Three steel rollers in a breaker mechanism run on hardened tracks, and each turns on one of these pins at the end of an 8 mm thick lever. The lever has a 9 mm bore, countersunk at the back to 11.4 mm at 90 degrees, and nothing may stand proud of its back. The roller is 20 mm in diameter and 10 mm wide; it turns on a drawn needle cup, 10 mm inside and 14 mm outside, which has no inner ring. The worst load is about 3 kN, a short blow at each closing, for at least 2,000 operations. Another part sweeps past 12.7 mm in front of the lever's face. With three to a mechanism, we need 6,000 a year.

Without an inner ring the needles run on the pin itself, so it needs a hard, ground race, while the end in the lever must stay soft enough to be riveted. 42CrMo4 allows both in one turned piece.

The seat is 9.03 mm, pressed into the lever; its end is spread into a countersink and lies flush with the back. The race is 9.99 mm. From the lever to the head it measures 10.3 mm, which leaves the roller 0.3 mm of end play; the relief under the head leaves 8.8 mm of that at full diameter for the needles. A 13 mm head, 1.5 mm thick, keeps the needle cup on. In all the pin stands out 11.8 mm, 0.9 mm short of the passing part.

Reliefs under both shoulders let the grinding wheel run out. The one at the lever is the weakest section, 8.4 mm, and reaches 1 mm into the bore: 3 kN × 6.15 mm = 18.5 N m gives about 310 MPa, which the heat-treated steel carries.

The part in CadQuery (millimetres):

```python
"""Cam roller pin, drawn as riveted. It is turned with a straight 9.03 mm end, about 0.35 mm longer, which then fills the countersink."""

import cadquery as cq

TIGHT = 0.03
ROOT_R = 0.5  # in the corners of the reliefs
LEVER_T = 8
UNDERCUT = (0.6, 1.5)
CAM_ROLLER_PIN = 9
RIVET_SINK = 1.2
PIN_PLAY = 0.3
PIN_HEAD = 1.5
ROLLER_NEEDLES = (10, 14, 10)
RACE = 0.01
ROLLER_W = 10


def relief(d, shoulder):
    """Corners of a relief for the grinding wheel, under a shoulder."""
    floor = (d - UNDERCUT[0]) / 2
    return [(d / 2, shoulder - UNDERCUT[1]), (floor, shoulder - 2 * ROOT_R), (floor, shoulder)]


grip = LEVER_T
d = ROLLER_NEEDLES[0]
width = ROLLER_W
play = RACE
head = 13

# The race is hardened and ground. z = 0 is the shoulder, on the lever's face; the seat below it is pressed in, and its end stays soft.
foot, race, under, edge = (CAM_ROLLER_PIN + TIGHT) / 2, (d - play) / 2, width + PIN_PLAY, 0.3
top = under + PIN_HEAD
rivet = CAM_ROLLER_PIN / 2 + RIVET_SINK  # the end is spread into a countersink

pin = (
    cq.Workplane("XZ")
    .polyline([
        (0, -grip),
        (rivet, -grip),
        (foot, rivet - foot - grip),
        *relief(2 * foot, 0),
        (race, 0),
        *relief(2 * race, under),
        (head / 2, under),
        (head / 2, top - edge),
        (head / 2 - edge, top),
        (0, top),
    ])
    .close()
    .revolve(360, (0, 0, 0), (0, 1, 0))
)

# Round the corners at the floors of both reliefs
floors = [r - UNDERCUT[0] / 2 for r in (foot, race)]
result = (
    pin.edges("%CIRCLE")
    .filter(lambda e: any(abs(e.radius() - floor) < 1e-4 for floor in floors))
    .fillet(ROOT_R)
)
```
